Behind a side hatch, a robot has a socket for a hand-held charging plug. Something must hold that socket upright at the edge of an internal shelf.

- Datum: the top edge of the 3 mm aluminium shelf, level with the socket's middle.
- The socket faces outward, with its axis 42 mm above the shelf. It needs a 22.3 mm round hole, a 30 mm flat face in front and room for a 22 mm panel nut behind.
- Its front face is flush with the shelf's edge.
- The shelf has two M4 threads, 37 mm in from the edge and 60 mm apart.
- Up to 60 mm to either side of the socket's middle, other equipment begins 70 mm in from the edge, except a 19 mm square cable tie mount. That begins 50.5 mm in, with its middle 50 mm left of the socket's, seen from outside; its cable runs from there out over the shelf's edge. Farther left, a converter begins 42 mm in.
- Users push and pull the plug with up to 100 N.
- Damp air when the hatch is open.
- Annual need: 150.

An L of folded sheet does this job: a face for the socket and a foot for the shelf. I laser cut it from 2 mm 5052-H32 aluminium, which bends without cracking, and make one fold.

The face is 90 mm wide and 66 mm high, so the 22.3 mm hole, 42 mm above the shelf, has 24 mm of sheet over its centre. The foot runs 46 mm inward, 9 mm past the screws, and stops 4.5 mm short of the tie mount and 24 mm short of the other equipment behind it.

The plug's 100 N acts about 41 mm above the middle of the foot: 4.1 Nm. The weakest section is across the two 4.5 mm screw holes, where 81 mm of width remains. Its modulus is 54 mm³, so the stress is about 76 MPa, less than half of this temper's yield.

Black powder coat protects it from the damp.

Square upper corners and raw laser-cut edges would be sharp right where a hand brings the plug in. So the face's two upper corners are rounded to 5 mm, and every cut edge is brushed round by 0.5 mm before folding, which also helps the powder to cover it.

CAD program (build123d, mm):

```python
"""Charge panel. Its origin is the socket's centre on the front face, 42 mm above the brief's datum; z points outward and y up."""

from build123d import *

X, Y, Z = Vector(1, 0, 0), Vector(0, 1, 0), Vector(0, 0, 1)
FAR = 1000
CLEAR = {1.6: 1.8, 2: 2.4, 3: 3.4, 4: 4.5, 5: 5.5, 6: 6.6, 8: 9, 10: 11, 12: 12.5}
PANEL_HOLE = 22.3  # IEC 60947-5-1 hole for 22 mm buttons
TUBE = 30
MID_Z = 345
PLATE_T = 3
SHELF_Z = MID_Z + TUBE / 2 + PLATE_T
SHEET = 2
EDGE_BREAK = 0.5  # brushed onto every cut edge before folding, and not drawn
HATCH_AT = (-412, 409)


def pair(gap, middle=0):
    return (middle + gap / 2, middle - gap / 2)


def facing(at, way, x_dir=None):
    """A place whose z axis points that way."""
    return Plane(origin=at, x_dir=x_dir, z_dir=way).location


def outline(points, plane=Plane.XY):
    """A sketch through the points; a third number rounds that corner."""
    corners = [p[:2] for p in points]
    clockwise = sum(a[0] * b[1] - a[1] * b[0] for a, b in zip(corners, corners[1:] + corners[:1])) < 0
    with BuildSketch(plane) as sketch:
        Polygon(*(corners[::-1] if clockwise else corners), align=None)
        for x, y, radius in (p for p in points if len(p) == 3):
            fillet(sketch.vertices().sort_by_distance((x, y, 0))[0], radius)
    return sketch.sketch


def discs(d, spots=((0, 0),), plane=Plane.XY):
    with BuildSketch(plane) as sketch:
        with Locations(*[tuple(s)[:2] for s in spots]):
            Circle(d / 2)
    return sketch.sketch


def strip(path, t, radius, plane=Plane.XY):
    """The section of a folded sheet: the metal lies left of the path, and each corner is a bend of that inner radius."""
    points = [Vector(p) for p in path]
    ways = [(b - a).normalized() for a, b in zip(points, points[1:])]
    near, far = [], []
    for p, before, after in zip(points, ways[:1] + ways, ways + ways[-1:]):
        q = p + Z.cross(before + after) * (t / (1 + before.dot(after)))
        turn = before.cross(after).Z
        radii = ((), ()) if abs(turn) < 1e-9 else ((radius + t,), (radius,)) if turn > 0 else ((radius,), (radius + t,))
        near.append((p.X, p.Y, *radii[0]))
        far.append((q.X, q.Y, *radii[1]))
    return outline(near + far[::-1], plane)


def far_behind(sketch):
    return Pos(sketch.faces()[0].normal_at() * -FAR) * sketch


def cut(sketch, depth=None):
    """Takes the sketch out of the part being built, to a depth or right through."""
    extrude(sketch if depth else far_behind(sketch), depth or 2 * FAR, mode=Mode.SUBTRACT)


CHARGE_PANEL_AT = facing((HATCH_AT[0], 240, 405), Y, -X)

foot = SHELF_Z - CHARGE_PANEL_AT.position.Z
with BuildPart() as panel:
    extrude(strip([(24, 0), (foot, 0), (foot, -46)], SHEET, SHEET, Plane.YZ), 45, both=True)
    fillet(panel.edges().filter_by(Axis.Z).group_by(Axis.Y)[-1], 5)  # the upper corners, which a hand with the plug may touch
    cut(discs(PANEL_HOLE))
    cut(discs(CLEAR[4], [(x, -37) for x in pair(60)], Plane.XZ))

result = panel.part
```
